A cleaning robot's water tanks slide in from the rear over a steel deck, each on two parallel runners. Design the runner. It carries the tank's flat ABS floor 5 mm above the deck and lets a full tank of 60 N be pulled out by hand several times a day, often wet. The deck has two M3 threads for it, 168 mm apart along the slide. From the rear thread, the deck's rear edge lies 45 mm further back; from the front thread, the tank's nose comes to rest 37 mm further forward, over the 2 mm thick steel foot of a wall, which lies on the deck from 23 mm ahead of that thread. The nose may arrive a little low. 6,000 are needed a year.

Acetal slides well on ABS, wet or dry, does not rust and hardly swells. With a friction of about 0.2, a full tank drags with 60 × 0.2 = 12 N, an easy pull.

The shape is a plain bar, 5 mm thick and 14 mm wide, so it is sawn from stock and drilled; a mould would add nothing. It is 220 mm long at its base. It runs from 32 mm behind the rear screw to 20 mm ahead of the front one, which stays on the deck and under the tank, and ends 3 mm short of the wall's foot.

The rear end is sawn at a slope of 30 degrees to the deck, so that a low nose rides up instead of butting against it. The screws must not scratch the tank: the countersinks are 7.4 mm across, so the heads of M3 countersunk screws lie about 0.3 mm below the surface.

CAD program (build123d, mm):

```python
"""Glide strip. A tank's nose rides up its sloping end.
+x is forward; x = 0 lies 150 mm ahead of the rear screw, and z = 0 is the deck's top."""

from math import radians, tan
from build123d import *

CLEAR = {2.2: 2.5, 2.9: 3.3, 3: 3.4, 4: 4.5, 5: 5.5, 6: 6.4}  # clearance hole for each screw
TANK_Z = (148, 284)
DECK_Z = (141, 143)
GLIDE_X = (-178, 38)
GLIDE_HOLES = (-150, 18)
GLIDE_SINK = 7.4
GLIDE_W = 14
GLIDE_RAMP = 60


def outline(*corners):
    """A polygon; a corner (u, v, r) is rounded."""
    with BuildSketch() as sketch:
        Polygon(*[c[:2] for c in corners], align=None)
        for u, v, r in (c for c in corners if len(c) > 2 and c[2]):
            fillet(sketch.vertices().sort_by_distance((u, v, 0))[0], r)
    return sketch.face()


def prism(sketch, axis, start, end, draft=0):
    """The sketch extruded along an axis from start to end; with draft it narrows toward the end."""
    plane, way = {"x": (Plane.YZ, 1), "y": (Plane.XZ, -1), "z": (Plane.XY, 1)}[axis]
    with BuildPart() as part:
        extrude(sketch if sketch.normal_at().Z > 0 else -sketch, abs(end - start), taper=draft)
    solid = part.solid() if (end - start) * way > 0 else part.solid().mirror(Plane.XY)
    return plane.offset(way * start).location * solid


def pad(sketches, axis, start, end, draft=0, mode=Mode.ADD):
    add([prism(s, axis, start, end, draft) for s in (sketches if isinstance(sketches, list) else [sketches])], mode=mode)


(x0, x1), t = GLIDE_X, TANK_Z[0] - DECK_Z[1]
run = t / 2 * tan(radians(GLIDE_RAMP))
with BuildPart() as part:
    pad(outline((x0 - run, 0), (x1, 0), (x1, t), (x0 + run, t)), "y", -GLIDE_W / 2, GLIDE_W / 2)
    with Locations(*[(x, 0, t) for x in GLIDE_HOLES]):
        CounterSinkHole(CLEAR[3] / 2, GLIDE_SINK / 2, counter_sink_angle=90)

result = part.part
```
